Hot air for drying plastic pellets, 900 L/min, comes down a stainless pipe of 35 mm outside and 32 mm bore that ends inside a flat bin, and this part must spread it so that it does not blow a hole in the pellets. From the pipe's axis at its lower end, the bin's flat walls are 63 mm away on the machine's side and 41 mm on the other, and its sloping sides are 264 mm away to left and right, closing in by 28 mm for every 25 mm further down. Pellets stand up to 860 mm deep above it and must still flow past; 60 are needed a year.

Straight from the pipe the air would leave at 0.015 m³/s / 804 mm² = 19 m/s. I put a long hood under it, open below, so that the pellets form their own slope beneath and leave a free air space. It is 48 mm wide and 400 mm long. Its underside, 45 x 400 mm, is 180 cm², which would bring the air down to 0.8 m/s if it were all open and the air spread evenly.

An open hood alone doesn't spread it so: with nothing under the pipe's hole, the jet would strike the pellets 25 to 40 mm below at nearly the full 19 m/s, about twice what lifts a 3 mm pellet, and blow the very hole that the hood should prevent. So a strip of the same sheet, 45 x 60 mm, is welded between the sides, flush with their lower edges and centred under the hole. The air turns on it and leaves both ways along the hood through 2 x 45 x 22 mm, at 7.6 m/s on average; it is faster close to the strip, but runs along the pellets and not down into them. The underside that stays open, 45 x 340 mm, brings it down to 1.0 m/s on average.

It leaves the pellets a gap of at least 17 mm on either side, several pellets wide, and its ends stay clear of the sloping sides. At 0.65 kg/L the column above weighs about 105 N, which a folded channel carries easily.

It is a U of 1.5 mm stainless 304, like the pipe it is welded to, with 25 mm sides and open ends. One 32 mm hole in the top matches the pipe's bore, so the pipe's end stands on the sheet for welding.

The part in CadQuery (millimetres):

```python
"""Air diffuser. The origin is on the pipe's axis, 780 below the pipe's lower end; z points up and x away from the machine."""

import cadquery as cq

T = 1.5
LANCE_D = 35
LANCE_Z = 780
DIFFUSER = (48, 400, 25)
BAFFLE_L = 60  # the strip under the hole, which turns the jet along the hood

w, length, h = DIFFUSER
low = cq.Workplane("XY", origin=(0, 0, LANCE_Z - h))

# folded channel with inner radius T
inside = low.box(w - 2 * T, length, h - T, centered=(True, True, False)).edges("|Y and >Z").fillet(T)
channel = low.box(w, length, h, centered=(True, True, False)).edges("|Y and >Z").fillet(2 * T).cut(inside)

channel = channel.cut(cq.Workplane("XY", origin=(0, 0, LANCE_Z)).circle(LANCE_D / 2 - T).extrude(-T))

baffle = low.box(w - 2 * T, BAFFLE_L, T, centered=(True, True, False))  # welded between the sides, flush with their lower edges

result = channel.union(baffle)
```
